Two upper side rails, left and right alike, carry the deck of a mobile robot and, on their forward overhang, its steered front wheel. Lengths count from the rail's rear end.

- Two posts, 35 mm square, stand under it, centred at 17.5 and 677.5 mm. Their ends are tapped M8 for M8 x 40 cap screws from above.
- Cross members, 35 mm square, meet its inner face, centred at 17.5 and 837.5 mm.
- The steering plate is screwed to the underside at 710 and 840 mm with M6.
- The steering axis is at 917 mm. Over a sill the wheel pushes up with 555 N, and forwards or back with 180 N, 277.5 mm below the rails' middle. Both rails share this.
- Deck, instruments and covers need M6 fixings below and at the sides, at places that will change.
- Two a year.

Fixings that will move call for slots, so the rail is 35 x 35 profile with slot 8, in 6063-T6. It is sawn to 855 mm, where it ends flush with the front cross member.

At each post a 9 mm hole goes right through, with a counterbore 14 mm across and 11 mm deep. Without the counterbore, the 13 mm screw head would press on the slot's two lips, which are only 2.1 mm thick. Now it seats on the profile's core, and the M8 x 40 screw reaches 16 mm into the post.

The front post's hole is also the weakest section. It is loaded most when the robot reverses over a sill: half of 555 N x 239.5 mm and half of 180 N x 277.5 mm add up to 91 N m. With a section modulus of about 2,700 mm³ there, the stress is 34 MPa, far below the alloy's yield.

The model, in build123d:

```python
"""Top rail."""

from build123d import *

PASS = {3: 3.4, 4: 4.5, 5: 5.5, 6: 6.6, 8: 9}  # clearance holes
PROFILE, SLOT, LIP, SLOT_DEPTH, CORE = 35, 8.2, 2.1, 10.5, 6.8
X_REAR, X_FRONT, X_NOSE = -195, 500, 660
SINK = 14
SINK_DEPTH = 11
MID = PROFILE / 2
X_REAR_POST, X_FRONT_POST = X_REAR + MID, X_FRONT - MID


def outline(points, radius=0, plane=Plane.XY):
    with BuildSketch(plane) as sketch:
        Polygon(*points, align=None)
        if radius:
            fillet(sketch.vertices(), radius)
    return sketch.sketch


def holes(points, d, depth=30, plane=Plane.XY):
    """Holes at the points of a plane, which reach depth to either side of it."""
    with Locations(*[plane.location * Pos(*p) for p in points]):
        Cylinder(d / 2, 2 * depth, mode=Mode.SUBTRACT)


def profile_section():
    groove = [(MID + 1, SLOT / 2), (MID - LIP, SLOT / 2), (MID - LIP, 10), (MID - 6, 10), (MID - SLOT_DEPTH, 5.5)]
    cavity = outline(groove + [(x, -y) for x, y in groove[::-1]], 0.5)
    with BuildSketch() as section:
        RectangleRounded(PROFILE, PROFILE, 2.5)
        with PolarLocations(0, 4):
            add(cavity, mode=Mode.SUBTRACT)
        with GridLocations(27.6, 27.6, 2, 2):
            Circle(2.1, mode=Mode.SUBTRACT)
        Circle(CORE / 2, mode=Mode.SUBTRACT)
    return section.sketch


length = X_NOSE - X_REAR

with BuildPart() as rail:
    extrude(Plane.YZ * profile_section(), amount=length)
    joints = [(x - X_REAR, 0) for x in (X_REAR_POST, X_FRONT_POST)]
    holes(joints, PASS[8])
    holes(joints, SINK, SINK_DEPTH, Plane.XY.offset(MID))

result = rail.part
```
